Each foot of a toy robot shows a plain round heel face, about 35 mm across, on the side toward the other foot, and it wants a dark round cover. Taking the centre of that face as datum, there are two eight-sided holes, 3.3 mm across flats and 4.2 mm deep, 9.5 mm either side of it, and in the middle sits a sunk assembly screw with a 4.9 mm head that must stay reachable with the cover on. Nothing loads it but children's fingers, indoors. We need 100,000 a year.

The screw in the middle makes this a ring and not a disc. A tube through its centre, 5.8 mm wide at the narrow end, lets the screw's head and a driver pass, so the foot can be opened without prising the cover off.

The ring is 33 mm across, which leaves a narrow border of the heel face all round. It stands 4.6 mm high, with a sloping edge that gives fingers little to catch. Underneath it is hollow, so that its walls stay between 1.4 and 2.1 mm and the visible face doesn't sink as it cools. The two pegs are bored for the same reason. Bores that stopped 1.5 mm below the heel face would leave a solid post 3.4 mm thick under a 2 mm wall, and the face would sink over it. So they run on to 2.5 mm above the heel face, 6.7 mm deep in all, which leaves about 1 mm of wall round them.

It is moulded in ABS and parted at the rim. Two round pegs, 3.39 mm across, press into the eight-sided holes with 0.09 mm of squeeze. Two pegs also keep it from turning.

CAD program (CadQuery, mm):

```python
"""Heel cap."""

import math
import cadquery as cq

PEG = 3.3
PEG_TIGHT = 0.09
PEG_DEPTH = 4.2
BORE_TOP = 2.5  # above the heel face, just short of the ring's underside, so that no thick post sinks the visible face
HEEL_PEGS = [(x, 0) for x in (-9.5, 9.5)]


def lean(depth, degrees):
    return abs(depth) * math.tan(math.radians(degrees))


def turned(profile):
    """A profile of (radius, height) turned about the Z axis."""
    return cq.Workplane("YZ").polyline(profile).close().revolve(360, (0, 0, 0), (0, 1, 0))


def peg(top):
    """A hollow peg with a lead-in, which reaches PEG_DEPTH below the heel face."""
    r = (PEG + PEG_TIGHT) / 2
    return turned([(0.75, -PEG_DEPTH), (r - 0.3, -PEG_DEPTH), (r, -PEG_DEPTH + 0.6), (r, 0.2), (r + lean(top, 0.7), top), (0, top), (0, BORE_TOP), (0.69, BORE_TOP)])


piece = turned([(3, 4), (3.6, 4.6), (10.5, 4.6), (11, 3.9), (12.5, 3.9), (16.4, 1.1), (16.5, 0), (15, 0), (12, 2.4), (4.5, 2.9), (4.4, 0), (2.9, 0)])
for x, y in HEEL_PEGS:
    piece = piece.union(peg(3.2).translate((x, y, 0)))

result = piece
```
